This is the fixed foot of a fire monitor: water rises through it, and the monitor's body turns on it. Heights are from its lower face, which mates with a DN65 PN16 flange in its four-hole version (18 mm holes on a 145 circle). The body's two bearings, 65 x 85 x 10, start at 58.3 and 102.3; a worm wheel between them, centred at 85.3, passes 149 N·m through a 4 mm key. A polished sleeve, 62 bore, runs from 119.3 to 134.8; the room ends at 144.3. A 5 mm pin at 138.8 holds a sensor rod on the axis. A 110° arc on the body, radius 40 to 48, height 36.3 to 42.3, centred on -X over a flange hole at mid-range, must stop at 93° each way. 1,500 L/min and 1,000 N recoil at 8 bar, the recoil at 307 mm; at most 16 bar, with twice the recoil. 30 a year.

A wide flange under a slim hollow spindle wastes most of a solid block, so it is sand cast in A356 round a core and turned all over.

- The flange is 185 by 18. A 106 neck takes two 8 mm stop pins at radius 44, and clears the flange's bolt heads.
- The waterway narrows by a cone from 68 to 50.
- The spindle has a 65 seat for bearings and wheel, with a circlip groove against the water's 4.8 kN. Its nose is 61.5, with two O-ring grooves.

The recoil bends the spindle at the lower bearing with about 244 N·m at 8 bar, or 14 MPa, and with 488 N·m at 16 bar, or 28 MPa. The thinnest wall, 3.5 mm under the O-rings, sees 11 MPa at 16 bar.

The key seat works harder: 2.5 deep and 28 long, 24 of it straight, it bears 76 MPa at peak torque. So the casting must be heat treated to T6, which yields at about 165 MPa; as cast, A356 yields at about 85.

The model, in FreeCAD:

```python
"""Monitor base. Flange to EN 1092-1, DN65 PN16, and the spindle of the pan axis. z = 0 lies 51.3 above the flange's lower face."""

import math
import FreeCAD as App
import Part
from FreeCAD import Vector

SIDES = (1, -1)  # right, left
CLEAR = {3: 3.4, 4: 4.5, 5: 5.5, 6: 6.6, 8: 9, 10: 11, 12: 13.5, 16: 18}  # ISO 273, medium
SQUEEZE = 0.85  # what is left of a rubber gasket's thickness


def ring(d, count, start=0):
    """Places evenly spaced on a circle."""
    return [(d / 2 * math.cos(a := math.radians(start + k * 360 / count)), d / 2 * math.sin(a)) for k in range(count)]


PIPE_D = 76.1
PIPE_Z = 496
PIPE_BEND, NECK_H, FLANGE, FLANGE_BOLTS, FLANGE_GASKET = 63, 45, (185, 18), ring(145, 4), 2  # EN 10253 and EN 1092-1 DN65 PN16
PEDESTAL_TOP = PIPE_Z + PIPE_BEND + NECK_H - FLANGE[1]
PAN_Z = 657
BASE_FOOT = PEDESTAL_TOP + FLANGE[1] + SQUEEZE * FLANGE_GASKET - PAN_Z
WATERWAY = 50
SWIVEL_BEARING, SWIVEL_BEARING_AT = (65, 85, 10), (7, 51)  # 61813
SWIVEL_SEAT_END = SWIVEL_BEARING_AT[1] + SWIVEL_BEARING[2]
RING_T, RING_GROOVE, RELIEF, SEAL_BORE = 2.5, 62, (79, 68), (62, 93)
SEAL_SLEEVE = (66, 83.5)
SEAL_AT = (71.5, 79.5)
NOSE_GAP, NOSE_TIP = 0.25, 60  # the recoil moves the nose 0.08 at 8 bar and 0.13 at 16; run-out and seats add 0.07
MOUTH = -7
SPINDLE_D = 70
RETAINER_FLANGE = 2
PAN_RANGE = (-90, 90)
OVERRUN = 3
STOP_ARC = 110
STOP_RISE = 6
STOP_PIN = (8, 20)
STOP_PIN_R = 44
STOP_FACE = MOUTH - RETAINER_FLANGE - 1
NECK_D, NECK_TOP = 106, STOP_FACE - STOP_RISE
STOP_PINS = [ring(2 * STOP_PIN_R, 1, s * (180 - STOP_ARC / 2 - PAN_RANGE[1] - OVERRUN - math.degrees(math.asin(STOP_PIN[0] / 2 / STOP_PIN_R))))[0] for s in SIDES]
NOSE_END = 92
NOSE_GROOVE = (57, 4)
CROSS_PIN_AT = 87.5
CROSS_PIN = 5
WHEEL_AT = 34
WHEEL_KEY = (4, 4, 28, 2.5)


def turned(profile, origin=Vector(0, 0, 0)):
    """A profile of corners (diameter, z) revolved about the vertical through origin."""
    points = [origin + Vector(d / 2, 0, z) for d, z in profile]
    section = Part.Face(Part.makePolygon(points + points[:1]))
    return section.revolve(origin, Vector(0, 0, 1), 360)


def key_seat(key, shaft, at):
    """A closed keyway on the +X side of a shaft along Z."""
    x, r, h = shaft / 2 - key[3], key[0] / 2, (key[2] - key[0]) / 2
    outline = Part.Wire([
        Part.LineSegment(Vector(x, r, at - h), Vector(x, r, at + h)).toShape(),
        Part.Arc(Vector(x, r, at + h), Vector(x, 0, at + h + r), Vector(x, -r, at + h)).toShape(),
        Part.LineSegment(Vector(x, -r, at + h), Vector(x, -r, at - h)).toShape(),
        Part.Arc(Vector(x, -r, at - h), Vector(x, 0, at - h - r), Vector(x, r, at - h)).toShape(),
    ])
    return Part.Face(outline).extrude(Vector(key[3] + 1, 0, 0))


def spindle_profile():
    """A swivel's spindle from its shoulder to its nose: bearing seat, ring groove and two O-ring grooves"""
    seat, nose, (floor, width), ring_end = SWIVEL_BEARING[0], SEAL_BORE[0] - 2 * NOSE_GAP, NOSE_GROOVE, SWIVEL_SEAT_END + RING_T + 0.15
    grooves = [(d, at + s * width / 2) for at in SEAL_AT for d, s in ((nose, -1), (floor, -1), (floor, 1), (nose, 1))]
    return [(SPINDLE_D, STOP_FACE), (SPINDLE_D, SWIVEL_BEARING_AT[0]), (seat, SWIVEL_BEARING_AT[0]), (seat, SWIVEL_SEAT_END), (RING_GROOVE, SWIVEL_SEAT_END), (RING_GROOVE, ring_end), (seat, ring_end),
            (seat, RELIEF[1] - 1.5), (seat - 1, RELIEF[1] - 1), (nose, RELIEF[1] - 1), *grooves, (nose, SEAL_SLEEVE[1]), (NOSE_TIP, SEAL_SLEEVE[1] + 1), (NOSE_TIP, NOSE_END - 0.5),
            (NOSE_TIP - 1, NOSE_END)]


top = BASE_FOOT + FLANGE[1]
base = turned([(PIPE_D - 8, BASE_FOOT), (FLANGE[0], BASE_FOOT), (FLANGE[0], top), (NECK_D, top), (NECK_D, NECK_TOP - 1), (NECK_D - 2, NECK_TOP), (SPINDLE_D, NECK_TOP),
               *spindle_profile()[1:], (WATERWAY, NOSE_END), (WATERWAY, BASE_FOOT + 34)])
for x, y in FLANGE_BOLTS:
    base = base.cut(Part.makeCylinder(CLEAR[16] / 2, FLANGE[1], Vector(x, y, BASE_FOOT)))
base = base.cut(key_seat(WHEEL_KEY, SWIVEL_BEARING[0], WHEEL_AT))
base = base.cut(Part.makeCylinder(CROSS_PIN / 2, 80, Vector(-40, 0, CROSS_PIN_AT), Vector(1, 0, 0)))
for x, y in STOP_PINS:
    base = base.cut(turned([(0, 0), (STOP_PIN[0], 0), (STOP_PIN[0], -STOP_PIN[1] - 1), (0, -STOP_PIN[1] - 3.4)], Vector(x, y, STOP_FACE)))

result = base.removeSplitter()
Part.show(result)
```
